Datum: the elbow axis and the middle between two discs on it; mm.
- Carries a robot arm's forearm on the elbow servo.
- Discs: 20 across, outer faces 52 apart, each with four M2.5 threads on a 14 circle, one of them in line with the forearm. One disc drives and also has a centre screw with a 5.6 head; the other idles.
- Servo between them: 20 thick, reaching 30 from the axis toward the shoulder, with leads lying on its face. The forearm folds to 130° from straight and must clear them.
- Forearm plug: M2.5 threads at (±11.5, 5.2) and (±4.95, −4.95) about the forearm's centre line. Its collar, 1.9 high, is 15.7 × 8.3, offset 3.2, joined to a 7.7 round; three leads pass through it.
- Torque: 0.26 N m steady, 2.4 N m at stall.
- Sixty a year.

The yoke has to reach round both discs, so it is a U: 1.9 mm 5052-H32 sheet, laser cut, bent twice at a 1.9 mm inside radius and anodised. The legs are 52 mm apart inside and lie flat on the discs. Their ends are rounded to the discs' 10 mm radius.

Only one disc drives. If its leg takes the whole stall torque, the 20 × 1.9 mm section sees 2,400 N mm / 126 mm³ = 19 MPa at the last screw hole, which is low for this alloy. The web is worse off, as the same torque twists it between that leg and the plug: 2,400 N mm / (0.313 × 20 × 1.9²) mm³ = 106 MPa in shear, against about 110 at yield. So the yoke only just bears a stall; the steady 0.26 N m gives 12 MPa there.

Folding sets the web's distance. With its outer face 33 mm from the axis, its nearest edge is still 7 mm off the servo's face at 130°, which leaves room for the leads there.

A 6 mm hole in each leg clears the centre screw's head. The web has four 2.9 mm holes and an opening 0.15 mm larger all round than the plug's collar.

CAD program (FreeCAD, mm):

```python
"""Elbow yoke."""

import math
import FreeCAD as App
import Part
from FreeCAD import Vector

CLEAR = {2: 2.4, 2.5: 2.9, 3: 3.4, 4: 4.5}
HORN_PCD = 14
HORN_FACE = 26  # horn and idler, each side of the middle
SHEET_T, BEND_R = 1.9, 1.9  # stock sheet and its least radius
STRAP_W = 20
YOKE_WEB = 33  # fully folded, the web stays 7 off the elbow servo's face and clear of the leads on it
WEB_BORE, WEB_PCD, YOKE_BORE = 8, 14, 6
WINDOW_L, WINDOW_W, WINDOW_Y, WINDOW_R = 16, 8.6, 3.2, 2  # behind the web's bore; it passes a lead's plug beside the other leads
WEB_FRONT = WEB_PCD / 2 * math.sin(math.radians(45))  # both front holes take a screw
WEB_BACK_X, WEB_BACK_Y = 11.5, 5.2
WEB_SCREWS = [(WEB_BACK_X, WEB_BACK_Y), (-WEB_BACK_X, WEB_BACK_Y), (-WEB_FRONT, -WEB_FRONT), (WEB_FRONT, -WEB_FRONT)]


def circle_of(pcd):
    """Four points on a pitch circle."""
    return [(pcd / 2 * math.cos(math.radians(90 * k)), pcd / 2 * math.sin(math.radians(90 * k))) for k in range(4)]


def lead_window():
    """The bore in a web, and the window that opens behind it."""
    bore = Part.makeCylinder(WEB_BORE / 2, SHEET_T)
    window = Part.makeBox(WINDOW_L, WINDOW_W, SHEET_T, Vector(-WINDOW_L / 2, WINDOW_Y - WINDOW_W / 2, 0))
    corners = [e for e in window.Edges if abs(e.CenterOfMass.z - SHEET_T / 2) < 1e-6]
    return bore.fuse(window.makeFillet(WINDOW_R, corners)).removeSplitter()


def bent_block(left, right, tip, top, radius):
    """A block as wide as the strap, with its two top edges along Y rounded."""
    block = Part.makeBox(right - left, STRAP_W, top - tip, Vector(left, -STRAP_W / 2, tip))
    bends = [e for e in block.Edges if abs(e.CenterOfMass.z - top) < 1e-6 and abs(e.CenterOfMass.y) < 1e-6]
    return block.makeFillet(radius, bends)


def channel(left, right, tip, web):
    """A bent strap whose inner faces lie at x = left and right."""
    outer = bent_block(left - SHEET_T, right + SHEET_T, tip, web, BEND_R + SHEET_T)
    inner = bent_block(left, right, tip, web - SHEET_T, BEND_R)
    return outer.cut(inner)


def web_holes():
    """The leads' window and the four screw holes of a strap's web."""
    screws = [Part.makeCylinder(CLEAR[2.5] / 2, SHEET_T, Vector(x, y, 0)) for x, y in WEB_SCREWS]
    return [lead_window()] + screws


yoke = channel(-HORN_FACE, HORN_FACE, -STRAP_W / 2, YOKE_WEB)

# round the strap's ends about the horn axis
x0 = -(HORN_FACE + SHEET_T)
length = 2 * (HORN_FACE + SHEET_T)
r = STRAP_W / 2
end = Part.Arc(Vector(x0, -r, 0), Vector(x0, 0, -r), Vector(x0, r, 0)).toShape()
sides = Part.makePolygon([Vector(x0, r, 0), Vector(x0, r, YOKE_WEB), Vector(x0, -r, YOKE_WEB), Vector(x0, -r, 0)])
profile = Part.Face(Part.Wire([end] + sides.Edges))
yoke = yoke.common(profile.extrude(Vector(length, 0, 0)))

# horn and idler holes
holes = [Part.makeCylinder(YOKE_BORE / 2, length, Vector(x0, 0, 0), Vector(1, 0, 0))]
for y, z in circle_of(HORN_PCD):
    holes.append(Part.makeCylinder(CLEAR[2.5] / 2, length, Vector(x0, y, z), Vector(1, 0, 0)))

# web holes
holes += [hole.translated(Vector(0, 0, YOKE_WEB - SHEET_T)) for hole in web_holes()]

result = yoke.cut(holes).removeSplitter()
Part.show(result)
```
